Last gear of the brush roller's drive in a floor robot. It turns the roller at 1,050 rpm with 0.045 N m, and 0.14 N m when hair jams it. 50,000 a year, greased, in a closed case.

Axis z, with z = 0 at the case's outer face, the roller at −z and the cover at +z:

- Bronze bush in the case, bore 9, from z = −1.1 to 4.9.
- Cover: inner face at 11.8, with a blind bore of 4.2 down to 13.65.
- Idler of PA6: module 0.6, 36 teeth, 20°, profile shift −0.3, teeth from 7.1 to 11.3, axis 20.4 away.
- Roller's tang: 4.8 square, corners of 0.8, full size up to z = 0.2, then tapering to its end at 2.2. It is swung in at a tilt and pulled out again by the owner, without tools.

The case leaves a radius of 11 round the teeth. From z = 11.4 up, a lip under the cover narrows this to 10.1.

The idler and the distance fix the teeth: 20.4 x 2/0.6 − 36 = 32. A shift of +0.3 matches the idler's −0.3 and thickens the roots. At 0.14 N m the tooth force is 0.14/0.0096 = 14.6 N. On a face 3.9 wide that bends the root with about 17 MPa, which acetal stands. Acetal also runs well against the nylon idler and the bronze.

Gear, journals and socket are one moulding, so there is no joint to slip. The main journal is 8.84 across in the bore of 9, and a 4 mm stub runs in the cover. Shoulders at both ends leave 0.35 of end play in all. The teeth stop at 11.0, 0.3 short of the idler's: their tips, at a radius of 10.38, reach under the cover's lip, and the gear can rise by 0.2.

The socket is 5.1 square at its mouth, 0.3 over the tang, so the roller can be swung in. It runs deeper than the tang needs, which cores out the thick hub. At its corners 1.15 of wall remains in the journal. The gate sits on the end of the stub, off every running face.

CAD program (build123d, mm):

```python
"""Roller gear. The output wheel, with a square socket for the roller."""

import math
from build123d import *

def polar(r, angle, about=(0, 0)):
    return about[0] + r * math.cos(math.radians(angle)), about[1] + r * math.sin(math.radians(angle))


WALL = 2
DRAFT = 0.6
CASE_H, ARM_W = 11.8, 14.2  # the case alone, and with its cover
OUTER_LEVEL = (7.1, 11.3)
ROLLER_STAGES = (0.6, 12, 40), (0.6, 14, 36), (0.6, 36, 32)
ROLLER_SQUARE = 4.8
ROLLER_BUSH = (-1.1, 4.9)


def flat_face(edges):
    face = Face(Wire(edges))
    return face if face.normal_at().Z > 0 else -face


def outline(*corners):
    """A sketch through corners (x, y), or (x, y, radius) where one is rounded."""
    points, runs = [Vector(c[0], c[1]) for c in corners], []
    for k, (corner, p) in enumerate(zip(corners, points)):
        r = corner[2] if len(corner) > 2 else 0
        a, b = (points[k - 1] - p).normalized(), (points[(k + 1) % len(points)] - p).normalized()
        half = math.radians(a.get_angle(b)) / 2
        runs.append([p + a * (r / math.tan(half)), p + (a + b).normalized() * (r / math.sin(half) - r), p + b * (r / math.tan(half))] if r else [p])
    edges = []
    for run, following in zip(runs, runs[1:] + runs[:1]):
        if len(run) > 1:
            edges.append(Edge.make_three_point_arc(*run))
        if (run[-1] - following[0]).length > 1e-6:
            edges.append(Edge.make_line(run[-1], following[0]))
    return flat_face(edges)


def rect(x0, x1, y0, y1, r=0):
    return outline((x0, y0, r), (x1, y0, r), (x1, y1, r), (x0, y1, r))


def plates(w, h, *places, r=0):
    return [rect(x - w / 2, x + w / 2, y - h / 2, y + h / 2, r) for x, y in places]


def prism(sketch, z0, z1, angle=DRAFT, on=Plane.XY):
    """Extrudes sketches from z0, where they have their size, to z1; they narrow on the way by the draft angle."""
    solids = []
    for face in [f for s in (sketch if isinstance(sketch, list) else [sketch]) for f in s.faces()]:
        with BuildPart() as body:
            extrude(Pos(0, 0, z0) * face, z1 - z0, dir=(0, 0, 1))
            if angle:
                draft(body.faces().filter_by(lambda f: abs(f.normal_at().Z) < 0.1), Plane((0, 0, z0), z_dir=(0, 0, z1 - z0)), angle)
        solids.append(on.location * body.part.solid())
    return solids


def pad(sketch, z0, z1, angle=DRAFT, on=Plane.XY):
    add(prism(sketch, z0, z1, angle, on))


def pocket(sketch, z0, z1, angle=DRAFT, on=Plane.XY):
    add(prism(sketch, z0, z1, angle, on), mode=Mode.SUBTRACT)


def spun(*corners):
    """The solid that a profile of (radius, z) corners sweeps about z."""
    with BuildPart() as body:
        revolve(Plane.XZ * outline(*corners), Axis.Z)
    return body.part.solid()


def gear_outline(module, count, shift, gap=False):
    """Involute teeth of 20 degrees with backlash. A tooth points along +x; with gap, a gap lies at -x."""
    pitch, pressure = module * count / 2, math.radians(20)
    base, tip, root = pitch * math.cos(pressure), pitch + module * (1 + shift), pitch - module * (1.25 - shift)
    thick = module * (math.pi / 2 + 2 * shift * math.tan(pressure) - 0.09)

    def half(r):
        roll = math.acos(min(base / r, 1))
        return math.degrees(thick / (2 * pitch) + math.tan(pressure) - pressure - math.tan(roll) + roll)

    foot, step, edges = max(base, root), 360 / count, []
    flank = [foot, 0.6 * foot + 0.4 * tip, tip]
    for k in range(count):
        at = k * step + (180 + step / 2 if gap else 0)
        rise, fall = [polar(r, at - half(r)) for r in flank], [polar(r, at + half(r)) for r in flank[::-1]]
        start, end = polar(root, at - half(foot)), polar(root, at + half(foot))
        edges += [Edge.make_line(start, rise[0])] if foot > root else []
        edges += [Edge.make_three_point_arc(*rise), Edge.make_line(rise[-1], fall[0]), Edge.make_three_point_arc(*fall)]
        edges += [Edge.make_line(fall[-1], end)] if foot > root else []
        edges.append(Edge.make_line(end, polar(root, at + step - half(foot))))
    return flat_face(edges)


shoulder = ROLLER_BUSH[1] + 0.15
with BuildPart() as gear:
    pad(gear_outline(*ROLLER_STAGES[2][::2], 0.3), OUTER_LEVEL[0], OUTER_LEVEL[1] - 0.3, 0)
    add(spun((0, -WALL), (4.2, -WALL), (4.42, 0.3 - WALL), (4.42, shoulder), (5.4, shoulder), (5.5, OUTER_LEVEL[0] + 1), (3.4, OUTER_LEVEL[0] + 1), (3.4, CASE_H - 0.2), (2, CASE_H - 0.2),
             (2, ARM_W - 1.2), (0, ARM_W - 1.2)))
    pocket(plates(ROLLER_SQUARE + 0.3, ROLLER_SQUARE + 0.3, (0, 0), r=0.8), -WALL, OUTER_LEVEL[0] + 1.6)

result = gear.part
```
